A robot's camera head turns in this cup, which also closes the hole in the deck beneath it. From the deck's top face, a 30.5 mm hole passes through deck and beam, with four M3 threads in the beam on a 45 mm circle. The head's hub, 26.7 mm across, carries a 1.5 mm O-ring in a groove of 24.4 mm root and hangs to 16.3 mm below the deck. There the lower bearing's inner ring, 10 mm bore and 12.9 mm outside, needs support while the outer ring turns. A fixed spindle's tang, 7 mm across its flats and 10 mm the other way with half-round ends, stops 21.3 mm down, and its M4 screw reaches 27.5 mm. The tang passes on 2 N m. The turning head begins 3.2 mm above the deck; 40 mm is free below. Mud and water stay outside. One a year.

Water has three ways in: round the cup, past the turning hub, and down the four screw holes, which lie inside the flange's O-ring. The cup seals the first two; the screws must be self-sealing ones, with an O-ring under the head. Under its 54.5 mm flange a step of 1.15 mm squeezes a 1.5 mm O-ring on the deck. Its 27 mm bore presses the hub's O-ring to 1.3 mm. The bottom is closed.

It is turned from 6061, which keeps bore and flange true to each other, and anodised black. The flange is 2.4 mm thick with countersunk screws, so the head passes 0.8 mm above it. The same four screws hold the deck down and free the whole head.

Inside, a 12.6 mm boss stands 1 mm above the floor. It carries the bearing's inner ring and leaves the outer one free. A milled socket, 5.5 mm deep, stops the tang from turning. The M4 thread below it needs depth, so a 15 mm neck runs on down to 33.8 mm under the deck, while the wall round the hub is only 1.5 mm.

The part in FreeCAD (millimetres):

```python
"""Pan cup."""

import math
import FreeCAD as App
import Part
from FreeCAD import Vector

Z = Vector(0, 0, 1)
THREAD_PITCH = {2.5: 0.45, 3: 0.5, 4: 0.7, 5: 0.8, 6: 1, 8: 1.25}
CLEARANCE = {2.5: 2.9, 3: 3.4, 4: 4.5, 5: 5.5, 6: 6.6, 8: 8.4}
THIN = 1.52
RIM_Z = 96
GASKET_GAP = 1.3
DECK_SEAT = RIM_Z + GASKET_GAP
DECK_Z = DECK_SEAT + THIN
O_RING_STEP = 1.15
PAN = 38
PAN_BEARING = (10, 19, 5)
PAN_BEARING_Z = 82.5
CUP_D, CUP_OUTSIDE, CUP_BOSS_D, CUP_NECK_D, CUP_FLOOR, CUP_UNDERSIDE, CUP_END = 27, 30, 12.6, 15, 81.5, 78.5, 65
CUP_FLANGE_D = 54.5
CUP_FLANGE_T = 2.4
CUP_O_RING = (51, 1.5)
CUP_SCREW_R = 22.5
CUP_TOP = DECK_Z + CUP_FLANGE_T
SOCKET_FLOOR = 77
SPINDLE_FLATS = 7


def polar(radius, angle):
    return radius * math.cos(math.radians(angle)), radius * math.sin(math.radians(angle))


def bolt_circle(radius, count, start=0):
    return [polar(radius, start + 360 * k / count) for k in range(count)]


def tapped(at, along, size, thread):
    """What the drill and tap take away; the drill runs three pitches past the thread."""
    pitch = THREAD_PITCH[size]
    d, depth = round(size - pitch, 1), thread + 3 * pitch
    tap = Part.makeCylinder(size / 2, thread + 0.5, at - along * 0.5, along)
    drill = Part.makeCylinder(d / 2, depth, at, along)
    point = Part.makeCone(d / 2, 0, 0.3 * d, at + along * depth, along)
    return tap.multiFuse([drill, point]).removeSplitter()


CUP_SCREWS = bolt_circle(CUP_SCREW_R, 4, PAN + 45)  # all four lie open with the head 38 degrees to the left
CUP_SINK = 6.9


def pan_cup_blank():
    step, rebate = CUP_O_RING[0], DECK_Z + O_RING_STEP
    neck, outside, bore = CUP_NECK_D / 2, CUP_OUTSIDE / 2, CUP_D / 2
    fillet, edge, lead_in = 2, 1, 0.8
    points = [
        (neck + fillet, CUP_UNDERSIDE),
        (outside - edge, CUP_UNDERSIDE),
        (outside, CUP_UNDERSIDE + edge),
        (outside, DECK_Z),
        (step / 2, DECK_Z),
        (step / 2, rebate),
        (CUP_FLANGE_D / 2, rebate),
        (CUP_FLANGE_D / 2, CUP_TOP),
        (bore + lead_in, CUP_TOP),
        (bore, CUP_TOP - lead_in),
        (bore, CUP_FLOOR),
        (CUP_BOSS_D / 2, CUP_FLOOR),
        (CUP_BOSS_D / 2, PAN_BEARING_Z),
        (0, PAN_BEARING_Z),
        (0, CUP_END),
        (neck - edge, CUP_END),
        (neck, CUP_END + edge),
        (neck, CUP_UNDERSIDE - fillet),
    ]
    points = [Vector(x, 0, z) for x, z in points]
    k = fillet * (1 - math.sqrt(0.5))
    arc = Part.Arc(points[-1], Vector(neck + k, 0, CUP_UNDERSIDE - k), points[0]).toShape()
    profile = Part.Wire([arc] + Part.makePolygon(points).Edges)
    return Part.Face(profile).revolve(Vector(0, 0, 0), Z, 360)


def spindle_socket():
    length, r = PAN_BEARING[0] + 0.03, (SPINDLE_FLATS + 0.04) / 2
    x, z = length / 2 - r, SOCKET_FLOOR
    slot = Part.Wire([
        Part.LineSegment(Vector(-x, -r, z), Vector(x, -r, z)).toShape(),
        Part.Arc(Vector(x, -r, z), Vector(x + r, 0, z), Vector(x, r, z)).toShape(),
        Part.LineSegment(Vector(x, r, z), Vector(-x, r, z)).toShape(),
        Part.Arc(Vector(-x, r, z), Vector(-x - r, 0, z), Vector(-x, -r, z)).toShape(),
    ])
    return Part.Face(slot).extrude(Z * (PAN_BEARING_Z - SOCKET_FLOOR + 1))


def make_pan_cup():
    """Origin on the pan axis, 98.82 mm below the deck's top face; z points up. Its flange seals on the rear deck and holds that down; four screws free the whole head."""
    cup = pan_cup_blank().cut(spindle_socket())
    r, sink_r = CLEARANCE[3] / 2, CUP_SINK / 2
    for x, y in CUP_SCREWS:
        at = Vector(x, y, CUP_TOP)
        cup = cup.cut(Part.makeCylinder(r, CUP_FLANGE_T + 1, at, -Z))
        cup = cup.cut(Part.makeCone(sink_r, r, sink_r - r, at, -Z))
    cup = cup.cut(tapped(Vector(0, 0, SOCKET_FLOOR), -Z, 4, 7))
    return cup.removeSplitter()


result = make_pan_cup()
Part.show(result)
```
